- Covers the lower part of a lift mast behind a robot's body, and carries the main switch's box.
- Datum: the floor under the drive axle; distances behind it and heights.
- The mast is 76 mm wide and its back is 168 behind. On each flank, M4 standoffs 8 mm long stand at 112 behind, 430 and 720 high.
- The body's back panel lies 22 mm ahead of the datum. Its opening for the mast is 84 mm wide and ends 745 high.
- The base's top is 295 high.
- An 8 mm plastic collar closes the top and needs two screw points, 12 mm either side of the middle, 176 behind.
- The switch box, 58 mm wide, sits on the back. Its screws are at 314 and 480 high on the middle line, and a lead crosses the wall at 378 in a grommet for a 32 mm hole.
- Load: a hand that turns the switch, and knocks.
- 100 a year, indoors, in full view.

The cover is a straight channel with a few holes, which a laser and a brake make without tooling. It is 1.5 mm aluminium 5052, soft enough to roll, and powder coated.

The standoffs set the width: 76 + 2 × 8 + 2 × 1.5 = 95 mm. That also hides the 84 mm opening in the body. The back stands 186 mm behind the datum, and both rear corners are rolled to an outer radius of 20 mm. The channel reaches from 295.5 to 764 mm high, past the opening's top, with 0.5 mm left to the base and to the back panel, so paint doesn't rub.

A tab 40 mm wide is folded in at the top of the back. It has two holes for the collar's tapping screws, so the collar needs no bracket. The switch box sits on the flat between the rolled corners, which is 55 mm wide, so its edges just pass the start of the curves.

The part in build123d (millimetres):

```python
"""Mast housing."""

from build123d import *

UP, DOWN, FRONT, REAR, LEFT, RIGHT = (Vector(v) for v in ((0, 0, 1), (0, 0, -1), (0, -1, 0), (0, 1, 0), (1, 0, 0), (-1, 0, 0)))
SIDES = (1, -1)
HANGING = (Align.CENTER, Align.CENTER, Align.MAX)
CLEAR = {3: 3.4, 4: 4.5, 5: 5.5, 6: 6.6}
TAPPING_HOLE = 2.3  # for 2.9 mm tapping screws
DECK_Z = 295
BACK_Y = -22
HOUSING_HALF = 47.5
HOUSING_REAR = 186
HOUSING_TOP = 764
HOUSING_T = 1.5
HOUSING_R = 20
COLLAR_TAB, COLLAR_SCREWS = (40, 13), [(12, 176), (-12, 176)]
SWITCH_BOX = (58, 190, 52)
SWITCH_BOX_Z = 397
SWITCH_LEAD, SWITCH_LEAD_HOLE = (0, 378), 32  # the main switch's lead crosses the housing's wall aslant, in a grommet
HOUSING_STUD_Y = 112
HOUSING_STUD_Z = (430, 720)


def seat(point, way):
    """A place on a face, with z pointing out of it: where a hole starts and a screw's head bears."""
    way = Vector(way).normalized()
    across = LEFT if abs(way.X) < 0.9 else REAR
    return Plane(Vector(point), x_dir=across - way * across.dot(way), z_dir=way).location


def seats(points, level, way=UP):
    """Seats on a face square to an axis; the points give the other two coordinates."""
    k = max(range(3), key=lambda i: abs(tuple(way)[i]))
    return [seat((*p[:k], level, *p[k:]), way) for p in points]


def drill(places, d, depth):
    with Locations(*places):
        Cylinder(d / 2, depth, align=HANGING, mode=Mode.SUBTRACT)


def strip(points, t, r):
    """The section of bent sheet about a middle line."""
    with BuildSketch() as section:
        with BuildLine():
            FilletPolyline(*points, radius=r + t / 2)
        trace(line_width=t)
    return section.sketch


HOUSING_STUDS = [(HOUSING_STUD_Y, z) for z in HOUSING_STUD_Z]
SWITCH_BOX_SCREWS = [(0, SWITCH_BOX_Z + side * (SWITCH_BOX[1] / 2 - 12)) for side in SIDES]

half, rear = HOUSING_HALF - HOUSING_T / 2, HOUSING_REAR - HOUSING_T / 2
with BuildPart() as housing:
    section = strip([(-half, BACK_Y + 0.5), (-half, rear), (half, rear), (half, BACK_Y + 0.5)], HOUSING_T, HOUSING_R - HOUSING_T)
    extrude(Plane.XY.offset(DECK_Z + 0.5) * section, HOUSING_TOP - DECK_Z - 0.5, dir=UP)
    with Locations((0, rear, HOUSING_TOP)):
        Box(COLLAR_TAB[0] + 4, 2 * HOUSING_T, 4 * HOUSING_T, align=HANGING, mode=Mode.SUBTRACT)
    top = HOUSING_TOP - HOUSING_T / 2
    tab = strip([(rear, HOUSING_TOP - 5 * HOUSING_T), (rear, top), (HOUSING_REAR - 2 * HOUSING_T - COLLAR_TAB[1], top)], HOUSING_T, HOUSING_T)
    extrude(Plane.YZ * tab, COLLAR_TAB[0] / 2, both=True)
    drill(seats(COLLAR_SCREWS, HOUSING_TOP), TAPPING_HOLE, HOUSING_T)
    for side in SIDES:
        drill(seats(HOUSING_STUDS, side * HOUSING_HALF, LEFT * side), CLEAR[4], HOUSING_T)
    drill(seats(SWITCH_BOX_SCREWS, HOUSING_REAR, REAR), CLEAR[3], HOUSING_T)
    drill(seats([SWITCH_LEAD], HOUSING_REAR, REAR), SWITCH_LEAD_HOLE, HOUSING_T)

result = housing.part
```
